Inside a pen-drawing toy, this frame carries a tilting cradle and the motor that tilts it, and holds down the battery. z is from the table, x = y = 0 the body's axis.

- Stands on 5.4 mm posts at z 26.4, (±36, −25) and (±35.5, 30.5); screws 2.6 × 10 from above.
- Shell around it: inner radius 51 mm at z 26.4, with four towers, 10.5 mm thick there, at (±25, ±33.5).
- Cradle: 140 g with its arms, on two grooved pins 3 × 8 mm, axis y 21, z 42. Its lugs end at x ±35.9. It tips 2° down and 3° up in front.
- Cradle's motors: 28 mm cans centred on (±22, 2), undersides at z 29 when level.
- Tilt motor: flange against y −28 from the front, ears 0.8 thick, shaft toward +y at x 0, z 38, boss 9 mm. Screws 3 × 7 at (±17.5, z 46). Torque 34 mN·m.
- The motor's cam homes on a floor at z 28.4.
- Cell: 43 g, top at z 24.3, y 12, under a 3 mm foam pad.
- 75 cm falls; 100,000 a year.

Hinge, motor seat and cam stop must keep their places relative to each other, so one ABS moulding holds all three. Its floor is 2 mm thick, from z 26.4 to 28.4. That leaves 2.1 mm over the cell, so the 3 mm pad is squeezed by 0.9 mm.

When the cradle drops 2°, the front of each can, 33 mm from the hinge, sinks 33 × tan 2° = 1.2 mm, below the floor's top. Windows of 30 × 20 mm let it through, and a recess 0.6 mm deep clears the rest of the can.

The motor's screws need 6.2 mm of depth, and the wall is only 2 mm thick. Two gusseted piers behind it give the rest, and are cored from the front to 1.5 mm walls so that they don't sink. The hinge lugs stand outside the cradle's, so the pins go in from the sides; bores of 2.97 mm grip their grooved halves. One front slide and two side slides form the motor seat and the hinge bores.

The part in FreeCAD (millimetres):

```python
"""Inner frame. Holds down the cell, and carries the cradle's hinge and the lift motor."""

import math
import FreeCAD as App
import Part
from FreeCAD import Vector

DRAFT = 0.7
SLOPE = math.tan(math.radians(DRAFT))
FINE_PLAY = 0.1  # on the diameter of the hole round the motor's boss
PLATE = 2  # wall of the inner mouldings
LEAD_IN = 0.3
PLAIN_PIN = 6  # the deepest hole without draft
FAR = 70  # beyond the body on every side
CASE_CLEAR = 2.9
MOUNT_PILOT = 2.3
MOUNT_BOSS = 6
MOUNT_H = 6.3
SHOULDER_X = 22
SHOULDER_Y = 10
CAN_D = 28
CAN_OFFSET = 8
MOTOR_PITCH = 35
MOTOR_BOSS = 9
HINGE_X = 36
HINGE_Y = 21
HINGE_Z = 42
HINGE_D = 3
LUG_T = 3.9
LUG_R = 4
LUG_GAP = 0.2
HINGE_TIGHT = 0.03
LIFT_Y = -28
LIFT_Z = 38
PIER_WALL = 1.5
FRAME_Z, FRAME_SCREWS, CAN_DIP = 26.4, [(36, -25), (35.5, 30.5)], 0.6
FRAME_OUTLINE = [(22.5, LIFT_Y), (26, -25.5), (32, -29), (39, -29), (41.5, -24), (41.5, 26), (37.5, 34), (32, 34), (31, 24.5)]


def both_sides(*points):
    return [(side * x, *rest) for x, *rest in points for side in (1, -1)]


def symmetric(points):
    """A whole outline from its half at +x."""
    return [*points, *[(-x, y) for x, y in reversed(points)]]


def prism(points, direction):
    """Extrude the closed polygon through the points."""
    return Part.Face(Part.makePolygon([*points, points[0]])).extrude(direction)


def fin(x, y, w, l, root, tip):
    """A rib along z: w by l at its tip, and drafted from its root."""
    height = tip - root
    grow = height * SLOPE
    solid = Part.makeWedge(
        -w / 2 - grow, 0, -l / 2 - grow, -l / 2, -w / 2,
        w / 2 + grow, height, l / 2 + grow, l / 2, w / 2,
    )
    solid.Placement = App.Placement(Vector(x, y, root), App.Rotation(Vector(1, 0, 0), 90))
    return solid


def pilot(d, mouth, inward, depth):
    """A hole with a lead-in at its mouth; a deep one narrows inward, for draft."""
    if depth > PLAIN_PIN:
        hole = Part.makeCone(d / 2 + 0.03, d / 2 + 0.03 - 0.8 * SLOPE * depth, depth, mouth, inward)
    else:
        hole = Part.makeCylinder(d / 2, depth, mouth, inward)
    return hole.fuse(Part.makeCone(d / 2 + LEAD_IN, d / 2, LEAD_IN, mouth, inward))


def across(points):
    """A prism through the whole body from side to side, from (y, z) corners."""
    return prism([Vector(-FAR, y, z) for y, z in points], Vector(2 * FAR, 0, 0))


def hinge_lug(x, root, bore):
    """A round-ended lug that stands on the level root."""
    tip = HINGE_Z + LUG_R
    grow = (HINGE_Z - root) * SLOPE * 2
    start = x - LUG_T
    front, back = Vector(start, HINGE_Y - LUG_R, HINGE_Z), Vector(start, HINGE_Y + LUG_R, HINGE_Z)
    sides = Part.makePolygon([
        front,
        Vector(start, HINGE_Y - LUG_R - grow, root),
        Vector(start, HINGE_Y + LUG_R + grow, root),
        back,
    ])
    end = Part.Arc(back, Vector(start, HINGE_Y, tip), front).toShape()
    lug = Part.Face(Part.Wire([*sides.Edges, end])).extrude(Vector(2 * LUG_T, 0, 0))
    lug = lug.common(fin(x, HINGE_Y, LUG_T - 0.1, 3 * LUG_R, root, tip + 0.1))
    side = math.copysign(1, x)
    mouth = LUG_T / 2 + 0.05
    return lug.cut(pilot(bore, Vector(x + side * mouth, HINGE_Y, HINGE_Z), Vector(-side, 0, 0), mouth + LUG_T))


LIFT_SCREWS = both_sides((MOTOR_PITCH / 2, LIFT_Z + CAN_OFFSET))
LIFT_WALL_TOP = LIFT_Z + CAN_OFFSET + MOUNT_BOSS / 2 + 1


def pier(x, z):
    """Stands on the inner frame's floor behind its wall, with a gusset, and takes a screw of the lift motor in its round top."""
    r, floor, back = MOUNT_BOSS / 2, FRAME_Z + PLATE, LIFT_Y + MOUNT_H
    grow = (z - floor) * SLOPE
    gusset = fin(x, LIFT_Y + 7, 1.2, 12, floor, floor + 13)
    gusset = gusset.common(across([(back - 1, floor), (LIFT_Y + 12, floor), (LIFT_Y + 12, floor + 1), (back - 1, floor + 9)]))
    y = LIFT_Y + 1
    left, right = Vector(x - r, y, z), Vector(x + r, y, z)
    sides = Part.makePolygon([left, Vector(x - r - grow, y, floor), Vector(x + r + grow, y, floor), right])
    end = Part.Arc(right, Vector(x, y, z + r), left).toShape()
    solid = Part.Face(Part.Wire([*sides.Edges, end])).extrude(Vector(0, MOUNT_H, 0))
    solid = solid.common(across([(LIFT_Y, floor), (back + grow, floor), (back - MOUNT_BOSS * SLOPE, z + MOUNT_BOSS), (LIFT_Y, z + MOUNT_BOSS)]))
    return solid.fuse(gusset)


def slot(x, y, low, high, r):
    """An upright slot outline, from the centres of its round ends."""
    a, b = Vector(x + r, y, low), Vector(x + r, y, high)
    c, d = Vector(x - r, y, high), Vector(x - r, y, low)
    return Part.Wire([
        Part.LineSegment(a, b).toShape(),
        Part.Arc(b, Vector(x, y, high + r), c).toShape(),
        Part.LineSegment(c, d).toShape(),
        Part.Arc(d, Vector(x, y, low - r), a).toShape(),
    ])


def pier_pockets():
    """Core both piers out from the front."""
    low, high = FRAME_Z + PLATE, LIFT_Z + CAN_OFFSET - MOUNT_BOSS / 2 - 0.5
    r, depth = MOUNT_BOSS / 2 - PIER_WALL, MOUNT_H - PIER_WALL
    shrink = depth * math.tan(math.radians(2 * DRAFT))
    return [
        Part.makeLoft([
            slot(x, LIFT_Y, low + r, high - r, r),
            slot(x, LIFT_Y + depth, low + r, high - r, r - shrink),
        ], True, True)
        for x, _ in LIFT_SCREWS
    ]


top, half = FRAME_Z + PLATE, FRAME_OUTLINE[0][0]

frame = prism([Vector(x, y, FRAME_Z) for x, y in symmetric(FRAME_OUTLINE)], Vector(0, 0, PLATE))
frame = frame.makeFillet(2, [e for e in frame.Edges if e.BoundBox.ZLength > PLATE / 2 and abs(e.CenterOfMass.x) > half + 1])
for x, y in both_sides(*FRAME_SCREWS):
    frame = frame.cut(Part.makeCylinder(CASE_CLEAR / 2, PLATE, Vector(x, y, FRAME_Z)))
for x, y in both_sides((SHOULDER_X, -4)):  # the motors dip in here as the cradle drops
    opening = Part.makeBox(CAN_D + 2, 20, PLATE, Vector(x - CAN_D / 2 - 1, y - 10, FRAME_Z))
    opening = opening.makeFillet(4, [e for e in opening.Edges if e.BoundBox.ZLength > PLATE / 2])
    frame = frame.cut(opening)
for x, y in both_sides((SHOULDER_X, SHOULDER_Y - CAN_OFFSET)):
    frame = frame.cut(Part.makeCylinder(CAN_D / 2 + 0.5, CAN_DIP, Vector(x, y, top - CAN_DIP)))

wall = prism([Vector(x, LIFT_Y, z) for x, z in symmetric([(half, top), (half - 0.5, LIFT_WALL_TOP)])], Vector(0, 2 * PLATE, 0))
wall = wall.makeFillet(3, [e for e in wall.Edges if abs(e.CenterOfMass.z - LIFT_WALL_TOP) < 0.01 and abs(e.CenterOfMass.x) > 1])
wall = wall.common(across([(LIFT_Y - 1, top), (LIFT_Y + PLATE + 0.2, top), (LIFT_Y + PLATE - 0.1, LIFT_WALL_TOP + 1), (LIFT_Y - 1, LIFT_WALL_TOP + 1)]))
frame = frame.fuse(wall).removeSplitter()
frame = frame.multiFuse([pier(*at) for at in LIFT_SCREWS]).removeSplitter()
for pocket in pier_pockets():
    frame = frame.cut(pocket)

for x, z in LIFT_SCREWS:
    frame = frame.cut(pilot(MOUNT_PILOT, Vector(x, LIFT_Y, z), Vector(0, 1, 0), MOUNT_H + 0.2))
frame = frame.cut(pilot(MOTOR_BOSS + FINE_PLAY, Vector(0, LIFT_Y, LIFT_Z), Vector(0, 1, 0), 2 * PLATE))
frame = frame.multiFuse([hinge_lug(side * (HINGE_X + (LUG_T + LUG_GAP) / 2), top - 1, HINGE_D - HINGE_TIGHT) for side in (1, -1)])

result = frame.removeSplitter()
Part.show(result)
```
